The output member of a servo carries 2.84 N m at stall, with a 156 N link pull 19 mm above the underside of its teeth, which is the datum. An 11-tooth pinion, module 0.5, shift +0.35, drives it 3:1 at 11 mm centres, up to z = 4.9. Ball bearings hold it: 5 mm bore at z = -8.2 to -3.2, and 6.35 mm bore at 7.9 to 11.08. A 6 mm O-ring seals it at 12.1. Arms fit a 23-tooth spline, 5.9 mm across, between 13.7 and 16.7, and an M3 screw reaches down to 11. From below, a 3 mm potentiometer shaft with one flat enters to z = -5.55. Fixed blocks from z = 5.1 up, outside 6.4 mm radius, must limit travel to 95 degrees each way. A wheel passes 3.76 mm from the axis at z = 5.2 to 7.6. We build 20,000 a year.

Teeth, stop, spline and a blind flatted socket all have to keep their angles to each other. Metal injection moulding forms them together; cut from bar, they would take several set-ups at 20,000 a year.

The gear has 33 teeth, 4.9 mm wide. A lug on top reaches 8.3 mm out to meet the blocks, and the tooth gaps beneath it, which never mesh, are filled. An arc-shaped pocket 3.5 mm deep lightens the wheel from below but leaves the metal under the lug solid. Cores from both ends thin the shaft's section, but about 5 mm of it at the wheel, from z = -0.75 to 4.2, stays solid.

The shoulder is 7 mm across, which clears the passing wheel by about 0.2 mm. The journals are ground to 6.344 and 4.994 mm, slip fits in their bearings, and the seal's land to 6 mm. The M3 thread is tapped 6.5 mm deep. The socket is 0.04 mm tight across the flat, so a split potentiometer shaft springs in without play.

CAD program (FreeCAD, mm):

```python
"""Output gear."""

import FreeCAD as App
import Part
from FreeCAD import Vector
from math import acos, cos, degrees, pi, radians, sin, tan

COVER_H = 3
MIDDLE_H = 20.7
SEAM_Z = COVER_H + MIDDLE_H
DRAFT, LEAD_IN = 0.6, 0.3
BLEND_R = 0.4
BEARING_PLAY = 0.006
FINE_EDGE_R = 0.2
DECK_REBATE = 2


class Gear:
    def __init__(self, module, teeth, shift, backlash=0.02, pressure=20):
        self.module = module
        self.teeth = teeth
        self.shift = shift
        self.backlash = backlash
        self.pressure = pressure

    @property
    def tip_d(self):
        return self.module * (self.teeth + 2 + 2 * self.shift)

    @property
    def root_d(self):
        return self.module * (self.teeth - 2.5 + 2 * self.shift)


OUTPUT_WHEEL = Gear(0.5, 33, -0.35, 0.03)
SPLINE, SPLINE_D = Gear(0.25, 23, 0.35, 0.1, 30), 5.9
END_PLAY, THRUST_PLAY, GEAR_GAP, WHEEL_GAP = 0.05, 0.1, 0.2, 0.3
DECK_T = 1.5
DECK_Z = SEAM_Z - DECK_REBATE
FIRST_W, SECOND_W, THIRD_W, OUTPUT_W = 1, 1.6, 2.4, 4.9
FIRST_Z = DECK_Z + DECK_T + GEAR_GAP
SECOND_Z = FIRST_Z + FIRST_W + WHEEL_GAP
OUTPUT_Z = SECOND_Z + SECOND_W
THIRD_Z = OUTPUT_Z + OUTPUT_W + WHEEL_GAP
THIRD_STUB_L = THIRD_W + THRUST_PLAY
TRAIN_TOP = THIRD_Z + THIRD_STUB_L
TOOTH_BREAK = 0.1
STOP_LUG_R, STOP_LUG_W, STOP_PAD_TEETH = 8.3, 2.4, 4
UPPER_BEARING = (6.35, 12.7, 3.175)
LOWER_BEARING = (5, 11, 5)
UPPER_BEARING_Z, LOWER_BEARING_Z = TRAIN_TOP + GEAR_GAP, DECK_Z + DECK_T - THRUST_PLAY - LOWER_BEARING[2]
UPPER_JOURNAL_D, LOWER_JOURNAL_D = UPPER_BEARING[0] - BEARING_PLAY, LOWER_BEARING[0] - BEARING_PLAY
UPPER_BEARING_TOP = UPPER_BEARING_Z + UPPER_BEARING[2]
SHAFT_FLOAT = 0.15  # over the lower bearing
FOOT_Z, STUB_Z = LOWER_BEARING_Z + SHAFT_FLOAT, LOWER_BEARING_Z + LOWER_BEARING[2] + SHAFT_FLOAT
SHOULDER_D = 7
STUB_D = 6
ROOT_R = 0.5
CORING_R, CORING_W, CORING_H, CORING_ARC = 4.9, 2.4, 3.5, 260
FOOT_CORE_D, FOOT_CORE_L, TOP_CORE_D, TOP_CORE_L = 1.4, 4.5, 2.3, 12.5
SHAFT_SEAL_D = 6
JOURNAL_TAPER_L = 0.5
SPLINE_Z, SHAFT_TOP = 39.9, 43
ARM_THREAD_D, ARM_THREAD_L, ARM_DRILL_D, ARM_DRILL_L = 3, 6.5, 2.5, 7.6
SOCKET_H, SOCKET_SQUEEZE = 2.8, 0.04  # across the flat of the potentiometer's split 3 mm shaft
POT_SHAFT_D = 3
POT_SHAFT_FLAT = 0.5
ORIGIN, UP = Vector(0, 0, 0), Vector(0, 0, 1)


def polar(r, angle):
    return Vector(r * cos(angle), r * sin(angle), 0)


def turned(*profile):
    """A solid of revolution about Z, from its half section as (diameter, z)."""
    points = [Vector(d / 2, 0, z) for d, z in profile]
    return Part.Face(Part.makePolygon(points + points[:1])).revolve(ORIGIN, UP, 360)


def pocket():
    """The room of the moulded coring, from z = 0 up, narrowing by its draft and blended at its floor."""
    slope = radians(2 * DRAFT)
    blend_z = CORING_H - BLEND_R
    blend_x = CORING_W / 2 - (blend_z * sin(slope) + BLEND_R) / cos(slope)

    def half(side):
        """Half the section of the slot, outside (1) or inside (-1) its centre line."""
        floor = Vector(CORING_R, 0, CORING_H)
        start, middle, end = [Vector(CORING_R + side * (blend_x + BLEND_R * cos(a)), 0, blend_z + BLEND_R * sin(a))
                              for a in (slope, (slope + pi / 2) / 2, pi / 2)]
        sides = Part.makePolygon([floor, Vector(CORING_R, 0, 0), Vector(CORING_R + side * CORING_W / 2, 0, 0), start])
        return Part.Face(Part.Wire(sides.Edges + [Part.Arc(start, middle, end).toShape(), Part.LineSegment(end, floor).toShape()]))

    outer, inner = (half(side).revolve(ORIGIN, UP, CORING_ARC) for side in (1, -1))
    first_end = half(1).revolve(Vector(CORING_R, 0, 0), Vector(0, 0, -1), 180)
    last_end = half(1).revolve(Vector(CORING_R, 0, 0), UP, 180).rotated(ORIGIN, UP, CORING_ARC)
    room = outer.multiFuse([inner, first_end, last_end]).removeSplitter()
    return room.rotated(ORIGIN, UP, 180 - CORING_ARC / 2)


def half_tooth(gear, r):
    """Half the angle that an involute tooth covers at radius r."""
    pressure = radians(gear.pressure)
    base = gear.module * gear.teeth / 2 * cos(pressure)
    roll = acos(base / max(r, base))
    at_pitch = (pi / 2 + 2 * gear.shift * tan(pressure) - gear.backlash / gear.module) / gear.teeth
    return at_pitch + tan(pressure) - pressure - tan(roll) + roll


def flank(points):
    curve = Part.BSplineCurve()
    curve.interpolate(points)
    return curve.toShape()


def toothed(gear, tip_d=None):
    """The outline of a spur gear with a tooth on +X. The roots are round."""
    tip, root = (tip_d or gear.tip_d) / 2, gear.root_d / 2
    rounding = 0.05 if gear is SPLINE else 0.5 if gear.teeth > 30 else 0.25
    foot = root + rounding * gear.module
    radii = [foot + (tip - foot) * k / 4 for k in range(5)]
    pitch = 2 * pi / gear.teeth
    edges = []
    for at in (k * pitch for k in range(gear.teeth)):
        rising, falling = [[polar(r, at + side * half_tooth(gear, r)) for r in radii] for side in (-1, 1)]
        edges += [
            flank(rising),
            Part.Arc(rising[-1], polar(tip, at), falling[-1]).toShape(),
            flank(falling[::-1]),
            Part.Arc(falling[0], polar(root, at + pitch / 2), polar(foot, at + pitch - half_tooth(gear, foot))).toShape(),
        ]
    return Part.Face(Part.Wire(edges))


def pot_socket():
    """The room for the potentiometer's shaft, with a lead-in all round."""
    d = POT_SHAFT_D
    flat_x = d / 2 - POT_SHAFT_FLAT - SOCKET_SQUEEZE
    bore = turned((0, 0), (d + 2 * LEAD_IN, 0), (d, LEAD_IN), (d, SOCKET_H), (0, SOCKET_H))
    section = [Vector(x, -d, z) for x, z in ((-d, 0), (flat_x + LEAD_IN, 0), (flat_x, LEAD_IN), (flat_x, SOCKET_H), (-d, SOCKET_H))]
    flatted = Part.Face(Part.makePolygon(section + section[:1])).extrude(Vector(0, 2 * d, 0))
    return bore.common(flatted)


def output_body():
    """Gear, stop lug and splined shaft in one, cored from below, with the potentiometer's socket in its foot."""
    foot, stub, shoulder, journal_top, spline_z, top = (z - OUTPUT_Z for z in (FOOT_Z, STUB_Z, UPPER_BEARING_Z, UPPER_BEARING_TOP, SPLINE_Z, SHAFT_TOP))
    upper_r, lower_r, seal_r = (d / 2 for d in (UPPER_JOURNAL_D, LOWER_JOURNAL_D, SHAFT_SEAL_D))
    fillet_r, pad = SHOULDER_D / 2 + 2 * ROOT_R, pi * STOP_PAD_TEETH / OUTPUT_WHEEL.teeth

    wheel = toothed(OUTPUT_WHEEL).extrude(Vector(0, 0, OUTPUT_W))
    # the gaps under the stop lug, which never mesh, are filled
    filling = Part.makeCylinder(OUTPUT_WHEEL.tip_d / 2 - TOOTH_BREAK, OUTPUT_W, ORIGIN, UP, degrees(2 * pad)).rotated(ORIGIN, UP, -degrees(pad))

    profile = [(0, foot), (lower_r - LEAD_IN, foot), (lower_r, foot + LEAD_IN), (lower_r, stub), (STUB_D / 2, stub), (STUB_D / 2 + END_PLAY, 0), (fillet_r, 0),
               (fillet_r, OUTPUT_W), (SHOULDER_D / 2 + END_PLAY, OUTPUT_W), (SHOULDER_D / 2, shoulder), (upper_r, shoulder), (upper_r, journal_top),
               (seal_r, journal_top + JOURNAL_TAPER_L), (seal_r, spline_z - LEAD_IN), (SPLINE.root_d / 2 - END_PLAY, spline_z), (0, spline_z)]
    shaft = turned(*[(2 * r, z) for r, z in profile])
    roots = [e for e in shaft.Edges if isinstance(e.Curve, Part.Circle)
             and any(abs(e.Curve.Radius - r) < 1e-5 and abs(e.Curve.Center.z - z) < 1e-5
                     for r, z in ((STUB_D / 2 + END_PLAY, 0), (SHOULDER_D / 2 + END_PLAY, OUTPUT_W)))]
    shaft = shaft.makeFillet(ROOT_R, roots)

    lug = Part.makeBox(STOP_LUG_R, STOP_LUG_W, TRAIN_TOP - OUTPUT_Z - OUTPUT_W, Vector(0, -STOP_LUG_W / 2, OUTPUT_W))
    lug = lug.makeFillet(FINE_EDGE_R, [e for e in lug.Edges if abs(e.CenterOfMass.x - STOP_LUG_R) < 1e-5 and abs(abs(e.CenterOfMass.y) - STOP_LUG_W / 2) < 1e-5])

    spline = toothed(SPLINE, SPLINE_D).extrude(Vector(0, 0, top - spline_z + LEAD_IN))
    spline.translate(Vector(0, 0, spline_z - LEAD_IN))
    spline = spline.cut(turned((SPLINE.root_d - LEAD_IN, top), (SHOULDER_D, top), (SHOULDER_D, top - (SHOULDER_D - SPLINE.root_d + LEAD_IN) / 2)))

    gear = wheel.multiFuse([filling, shaft, lug, spline]).removeSplitter()
    gear = gear.cut(pocket())
    gear = gear.cut(pot_socket().translated(Vector(0, 0, foot)))
    draft = tan(radians(DRAFT))
    gear = gear.cut(Part.makeCone(FOOT_CORE_D / 2, FOOT_CORE_D / 2 - FOOT_CORE_L * draft, FOOT_CORE_L, Vector(0, 0, foot + SOCKET_H)))
    gear = gear.cut(Part.makeCone(TOP_CORE_D / 2, TOP_CORE_D / 2 - TOP_CORE_L * draft, TOP_CORE_L, Vector(0, 0, top), Vector(0, 0, -1)))
    return gear


body, top = output_body(), SHAFT_TOP - OUTPUT_Z
arm_hole = turned((0, top), (ARM_THREAD_D, top), (ARM_THREAD_D, top - ARM_THREAD_L), (ARM_DRILL_D, top - ARM_THREAD_L), (ARM_DRILL_D, top - ARM_DRILL_L),
                  (0, top - ARM_DRILL_L - ARM_DRILL_D / 2 / tan(radians(59))))

result = body.cut(arm_hole).removeSplitter()
Part.show(result)
```
